This bolt sets the height of a heated wafer table, so that wafers of different thickness lie level with the frame round them. Take the collar face under the bolt's head as datum. Below it the bolt passes 10.5 mm holes down to 29.5 mm and then a spring of 14 mm bore. At 55.5 mm it enters an M10 × 1 thread, 16 mm deep, in a fixed column. The spring pushes the table up against the head with 290 N at mid-height and about 340 N at the lowest setting. The table must move 1 mm up and down from the middle, and be set by a spanner from above. The wafer's face hangs 6 mm above the datum and must not be touched. The table reaches 100 °C; 60 are needed a year.

The wafer decides the head and the column's thread decides the length. A standard M10 hexagon head is over 6 mm high and would reach the wafer, so I turn the bolt from 303 bar with a head only 4 mm high. That leaves 2 mm under the wafer at every setting, because the table follows the head.

The hexagon is 19 across flats, with its corners trimmed to 21 mm. Its bearing face of about 220 mm² sees less than 2 N/mm² from the spring. One flat moves the table by 0.17 mm.

The shank is 68 mm long. It enters the column by 12.5 mm at mid-height, and by 11.5 to 13.5 mm over the range, so it neither runs out of thread nor reaches the bottom. The M10 × 1 thread covers the last 20 mm and always reaches above the column's first turn. A 1 mm taper at the tip helps it find the hole through the spring.

The model, in CadQuery:

```python
"""Centre bolt."""

import math
import cadquery as cq

BOLT_L = 68
BOLT_HEAD = 4

head = (
    cq.Workplane("XY")
    .polygon(6, 2 * 19 / math.sqrt(3))
    .extrude(BOLT_HEAD)
    .intersect(cq.Workplane("XY").circle(21 / 2).extrude(BOLT_HEAD))
)

shank = cq.Workplane("XY").circle(5).extrude(-BOLT_L).faces("<Z").chamfer(1)

bolt = head.union(shank)

result = bolt
```
